Root rib of a plug-in starboard drone wing. All sizes in mm: x from the aircraft's centre line, s behind the nose, z from the wing plane.

- The body's flat end face is at x = 298; the wing's foam begins at x = 312. The section runs from s = 245 to 778, about 30 above and 25 below z = 0.
- Two sleeves are bonded in, square to the rib: 22 in diameter at s = 555 and 14 at s = 628, z = 0. They carry 180 N of lift.
- A 14 mm spar ends at x = 303, s = 368. It runs outboard and aft at 26 degrees, and presses on the rib with up to 60 N.
- A steel lock pin, 6.08 in diameter with a 9.5 head on the wing side, is pressed in at s = 469, z = 0.
- A connector, 14 x 7, sits at s = 442, z = -13.
- Exposed to sun and field handling.
- Build rate: 1,000 a year.

Two sleeves, a pin and a plug have to line up with the body each time the wing goes on, and the spar ends beside them, so I put all their seats in one ASA injection moulding.

The rib is a 14 mm deep tray with 1.8 mm walls. Its 2 mm web lies outboard, where it gives the foam a full face for glue and the pin's head a seat. Eight stiffeners, 1.4 mm thick, cross the tray.

The spar arrives at a slant, but the mould opens along the span. Its socket is therefore a straight slot, about 22 mm long and 14.5 mm high, which holds the round tube by height and leaves room for the slant. The 60 N acts vertically, where the fit is close.

Bosses carry the main sleeve and the pin through the tray's depth. The pin's hole is 6.0 mm, for 0.08 mm of press.

The model, in CadQuery:

```python
"""Right wing rib. x runs outboard from the aircraft's centre line, y forward from the nose and z up, so that a station s lies at y = -s."""

import math
import cadquery as cq

GLUE = 0.1  # bond line
DRAFT = 1
LEADING = [(47, 0), (48, 16), (52, 32), (73, 63), (114, 113), (158, 159), (200, 192), (245, 217), (298, 245), (400, 298), (950, 585),
           (1040, 634), (1075, 661), (1100, 690), (1122, 735), (1138, 790), (1147, 850), (1150, 890)]
TRAILING = [(8, 1183), (28, 1175), (48, 1148), (63, 1105), (81, 1042), (102, 972), (135, 893), (181, 826), (223, 792), (260, 779), (285, 776),
            (320, 781), (400, 796), (1000, 909), (1080, 923), (1125, 931), (1142, 930), (1150, 920)]
WING_FOIL = (0.168, 1.45, 0.122, 1.1)  # height and run-out of the upper, then of the lower surface: 10 per cent, reflexed
EDGE = 1.5  # half the thickness of a trailing edge
MAIN_S = 555
MAIN_D = 20
REAR_S = 628
REAR_D = 12
JOINT_X, RIB, RIB_WALL, RIB_WEB = 298, 14, 1.8, 2
WING_ROOT = JOINT_X + RIB
RIB_STIFFENERS = (300, 340, 410, 512, 590, 614, 642, 690)
LATCH_S = 469
PIN_D = 6
PLUG, PLUG_S, PLUG_Z = (14, 7, 16), 442, -13  # three-pin root connector
OUTER_SPAR = ((303, 368), (1020, 716))
OUTER_SPAR_D = 14


def curve(rows):
    """A smooth function through rows (x, a, b, ...) that never overshoots them, and runs on straight past both ends."""
    xs = [r[0] for r in rows]
    rates = [[(q - p) / (b[0] - a[0]) for p, q in zip(a[1:], b[1:])] for a, b in zip(rows, rows[1:])]
    slopes = [rates[0], *([2 * p * q / (p + q) if p * q > 0 else 0 for p, q in zip(a, b)] for a, b in zip(rates, rates[1:])), rates[-1]]

    def value(x):
        k = min(max(sum(start <= x for start in xs) - 1, 0), len(rows) - 2)
        h = xs[k + 1] - xs[k]
        t = min(max((x - xs[k]) / h, 0), 1)
        past = x - xs[k] - t * h
        out = [(1 + 2 * t) * (1 - t) ** 2 * a + t * (1 - t) ** 2 * h * p + t * t * (3 - 2 * t) * b + t * t * (t - 1) * h * q + past * (q if t else p)
               for a, b, p, q in zip(rows[k][1:], rows[k + 1][1:], slopes[k], slopes[k + 1])]
        return out if len(out) > 1 else out[0]
    return value


leading = curve(LEADING)
trailing = curve(TRAILING)


def tan(degrees):
    return math.tan(math.radians(degrees))


def spot(x, s, z=0):
    return cq.Vector(x, -s, z)


def rod(start, end, d, end_d=None):
    run = end - start
    if end_d:
        return cq.Solid.makeCone(d / 2, end_d / 2, run.Length, start, run)
    return cq.Solid.makeCylinder(d / 2, run.Length, start, run)


def foil_height(foil, chord, f, side):
    k, n = foil[:2] if side > 0 else foil[2:]
    return side * math.sqrt(f) * (k * chord * (1 - f) ** n + EDGE)


def airfoil(nose, tail, foil, grow=0, upto=1):
    """A section from nose to tail, with its thickness along z; grow offsets it, and upto cuts it off at that share of the chord."""
    run = tail - nose
    chord = run.Length
    ahead = run.normalized() * -1
    points = []
    for k in range(8, -9, -1):
        side = 1 if k >= 0 else -1
        f = upto * (k / 8) ** 2
        near = f * 0.999
        high = foil_height(foil, chord, f, side)
        rise = high - foil_height(foil, chord, near, side)
        normal = (cq.Vector(0, 0, side * (f - near) * chord) + ahead * (rise * side)).normalized() if k else ahead
        points.append(nose + run * f + cq.Vector(0, 0, high) + normal * grow)
    surface = cq.Edge.makeSpline(points, parameters=list(range(len(points))))
    return cq.Wire.assembleEdges([surface, cq.Edge.makeLine(points[-1], points[0])])


def rib_blank(x0, start, end, wall=0):
    """The skin of a rib whose inboard face is at x0, from start to end; it narrows outboard, for draft. With a wall, the room inside."""
    tail = trailing(x0 + RIB / 2) + 0.5
    sections = [airfoil(spot(x, leading(x0) + (x - x0) * 0.53), spot(x, tail - (x - x0) * tan(DRAFT)), WING_FOIL,
                        0.6 - (x - x0) * tan(1.2) - wall, 0.98 if wall else 1) for x in (start, end)]
    return cq.Workplane(obj=cq.Solid.makeLoft(sections, True))


def across(x, inboard=True):
    """A workplane at x that faces inboard, or else outboard; its x runs aft."""
    return cq.Workplane(cq.Plane(origin=(x, 0, 0), xDir=(0, -1, 0), normal=(-1 if inboard else 1, 0, 0)))


def rib(x0, pin_boss_end):
    """A tray with its web outboard, a boss for the main sleeve and one for the lock pin, and cross stiffeners."""
    web = x0 + RIB - RIB_WEB
    stiffeners = across(web + 0.5).pushPoints([(s, 0) for s in RIB_STIFFENERS]).rect(1.4, 80).extrude(RIB - 2, taper=0.6)
    room = rib_blank(x0, x0 - 1, web, RIB_WALL).cut(stiffeners)
    return (
        rib_blank(x0, x0, x0 + RIB)
        .cut(room)
        .union(rod(spot(web + 1, MAIN_S), spot(x0 + 0.5, MAIN_S), MAIN_D + 6, MAIN_D + 5.6))
        .union(rod(spot(web + 1, LATCH_S), spot(pin_boss_end, LATCH_S), PIN_D + 4.4, PIN_D + 3.9))
    )


def spar_line(x):
    """The station of the outer spar."""
    (x0, s0), (x1, s1) = OUTER_SPAR
    return s0 + (s1 - s0) * (x - x0) / (x1 - x0)


def spar_hole(plane, x0, x1, grow=0):
    """What the slanting outer spar needs of a rib between two places, seen along the span: x is the station."""
    slope = spar_line(1) - spar_line(0)
    return plane.center(spar_line((x0 + x1) / 2), 0).slot2D(
        OUTER_SPAR_D * math.hypot(1, slope) + slope * (x1 - x0) + 2 * (GLUE + grow), OUTER_SPAR_D + 2 * (GLUE + grow))


def make_right_wing_rib():
    seat = (OUTER_SPAR[0][0] - 3, WING_ROOT)
    web = WING_ROOT + 0.5
    socket = spar_hole(across(WING_ROOT - 1), *seat, 2).extrude(RIB - 2, taper=0.6)  # socket of the outer spar
    spar = spar_hole(across(JOINT_X, inboard=False), *seat, 0.15).extrude(RIB + 1, taper=0.6)
    plug = across(web).center(PLUG_S, PLUG_Z).rect(PLUG[0] + 2 * GLUE, PLUG[1] + 2 * GLUE).extrude(RIB + 1.5)
    return (
        rib(JOINT_X, JOINT_X + 1)
        .union(socket)
        .cut(rod(spot(web, MAIN_S), spot(JOINT_X - 1, MAIN_S), MAIN_D + 2.1, MAIN_D + 2.4))
        .cut(rod(spot(web, REAR_S), spot(JOINT_X - 1, REAR_S), REAR_D + 2.2))
        .cut(rod(spot(web, LATCH_S), spot(JOINT_X - 6, LATCH_S), PIN_D))
        .cut(plug)
        .cut(spar)
    )


result = make_right_wing_rib()
```
